Both flanks of a robot's forearm need a cover: one hides a belt drive, the other a loop of cable. One design should serve both.

Measured along the forearm from the elbow, each flat flank runs from 160.5 to a round end of radius 36 about 340. It is 86 high at the rear and 82 at 270. A gasket 0.8 thick, when squeezed, lies on it. Above the gasket, the pulleys and cables rise 11.4. Round 340, a Ø66 flange rises 4.2.

M3 threads: (193, ±36.5) and (280, ±32) in the flank, and (368, 0) in the flange or right under it.

Keep the forearm slim, without edges that catch a sleeve. Dust and wiping, no load but knocks. 240 a year.

Since the flank is the same above and below its centreline, a cover symmetrical about that line fits either side. That gives 240 alike a year, still few for a mould, so I print it in PA12 powder and paint it.

The shell is 14 mm deep with 2 mm walls. It leaves 12 mm inside, 0.6 more than the pulleys need. At the round end the inside radius is 34, which clears the Ø66 flange by 1 mm.

A facet 6 high and 10 wide runs along top, tip and bottom, with blended edges, so nothing catches there. The rear edge stands 3.8 mm proud of the elbow's side, and more when the forearm rolls, so left sharp it would catch a sleeve. It is rounded all along to a radius of 2 mm, which leaves the walls their 2 mm.

Screw heads sit on posts 6.7 mm above the rim, sunk below the surface. Four posts reach down to the gasket. The front one stops 4.2 mm higher, on the flange, so tightening that screw does not bend the shell.

CAD program (CadQuery, mm):

```python
"""Side cover. On the forearm's side, with z outward; the same piece serves both sides."""

import math
import cadquery as cq

FOREARM = 340
GASKET = 0.8
CLEAR = {2: 2.4, 2.5: 2.9, 3: 3.4, 4: 4.5, 5: 5.5, 6: 6.6, 10: 11}
SEAM = 160
NOSE_HALF = 44
CROTCH = 270
CROTCH_HALF = 41
CHEEK_R = 36
SIDE_DEPTH, SIDE_WALL, SIDE_FACET, SIDE_BLEND = 14, 2, (6, 10), 7
SIDE_SCREWS = [(193, 36.5), (193, -36.5), (280, 32), (280, -32)]
TIP_SCREW_R = 28  # the front screw, from the centre of the round end
CHEEK_FLANGE_THICK = 5


def polar(r, angle):
    return r * math.cos(math.radians(angle)), r * math.sin(math.radians(angle))


def fork_outline(rear, inset=0):
    """The forearm from the side: a slow taper to the crotch, then to the round end of the cheeks."""
    r, tip = CHEEK_R - inset, polar(CHEEK_R - inset, 86)
    return (
        cq.Workplane("XY")
        .moveTo(FOREARM + tip[0], tip[1])
        .lineTo(CROTCH, CROTCH_HALF - inset)
        .lineTo(rear, NOSE_HALF - 1 - inset)
        .lineTo(rear, inset + 1 - NOSE_HALF)
        .lineTo(CROTCH, inset - CROTCH_HALF)
        .lineTo(FOREARM + tip[0], -tip[1])
        .threePointArc((FOREARM + r, 0), (FOREARM + tip[0], tip[1]))
        .close()
    )


SIDE_SEAT = 6.7  # height of the screw seats over the cover's rim


def side_shell(inset):
    """The cover's outside, or a surface so far within it: a flat crown, and a facet along the top, the tip and the bottom."""
    rear, rise = SEAM + 0.5 + inset, SIDE_FACET[0] - 0.4 * inset

    def along(edge):
        box = edge.BoundingBox()
        return edge.Center().x > rear + 1 and box.zlen < 0.01 and box.zmin > 1

    return (
        fork_outline(rear, inset)
        .extrude(SIDE_DEPTH - inset)
        .faces(">Z")
        .edges("not <X")
        .chamfer(rise, rise * SIDE_FACET[1] / SIDE_FACET[0])
        .edges()
        .filter(along)
        .fillet(SIDE_BLEND - inset)
    )


front, within = (FOREARM + TIP_SCREW_R, 0), side_shell(1)

# The rear edge stands proud of the elbow; rounded about the inner corner, the wall keeps its thickness
cover = side_shell(0).faces("<X").edges("not <Z").fillet(SIDE_WALL)
cover = cover.cut(side_shell(SIDE_WALL))

for spot in [*SIDE_SCREWS, front]:
    bottom = CHEEK_FLANGE_THICK - GASKET if spot == front else 0
    boss = (
        cq.Workplane("XY", origin=(*spot, bottom))
        .circle((8.4 if spot == front else 9.4) / 2)
        .extrude(SIDE_DEPTH - bottom)
        .intersect(within)
    )
    cover = cover.union(boss)

result = (
    cover.copyWorkplane(cq.Workplane("XY", origin=(0, 0, SIDE_DEPTH)))
    .pushPoints([*SIDE_SCREWS, front])
    .cboreHole(CLEAR[3], 6.2, SIDE_DEPTH - SIDE_SEAT)
)
```
